Once a turn, a rotary table has to break a fixed light barrier so that the controller can find its zero. The vane screws to a flat ring face under the table, which is free from 26.5 to 38 mm from the axis and has two M2.5 threads 9 mm apart, on a line 33.5 mm from the axis. The barrier looks inward: its fork tips are 42 mm from the axis and its slot's floor 47 mm. The slot reaches from 1 mm above the ring face to 2 mm below it. The housing's wall runs round at 46 mm, and the worm wheel turns 5 mm below the ring face. It sees grease but no load; 60 a year.

A flat piece is enough here, because the slot lies level with the ring face. Laser-cut from 0.91 mm stainless steel and screwed against that face, the vane runs in the slot's middle with about 1 mm above and below. It needs no bend and no coating.

The foot is 18 by 8 mm, room for two 2.9 mm holes. It starts 29.5 mm from the axis, clear of the table's hub. From it a tongue 4 mm wide reaches out to 45 mm: 3 mm past the fork tips, 2 mm short of the slot's floor and 1 mm short of the housing's wall. At that radius 4 mm is about 5° of turn, a clear signal. The controller takes its zero from one edge.

The model, in OpenSCAD:

```openscad
// Home vane. The table turns about z; its ring face lies at z = 31, and the vane hangs below it, toward -z.

$fn = 96;

BOTH = [-1, 1];
CLEARANCE = 2.9;  // M2.5
FLAG_T = 0.91;
FLAG_BOLTS = 9;
VANE_Z = 31;
VANE_R = 45;
VANE_BOLT_R = 33.5;
VANE_FOOT = [18, 8];
VANE_W = 4;
eps = 0.01;

module vane_outline() {
    x = VANE_FOOT[0] / 2;
    low = VANE_BOLT_R - VANE_FOOT[1] / 2;
    high = VANE_BOLT_R + VANE_FOOT[1] / 2;
    w = VANE_W / 2;
    polygon([[-x, low], [x, low], [x, high], [w, high], [w, VANE_R], [-w, VANE_R], [-w, high], [-x, high]]);
}

module vane_holes() {
    for (s = BOTH)
        translate([s * FLAG_BOLTS / 2, VANE_BOLT_R, -eps])
            cylinder(d = CLEARANCE, h = FLAG_T + 2 * eps);
}

module home_vane() {
    translate([0, 0, VANE_Z - FLAG_T])
        difference() {
            linear_extrude(FLAG_T) vane_outline();
            vane_holes();
        }
}

home_vane();
```
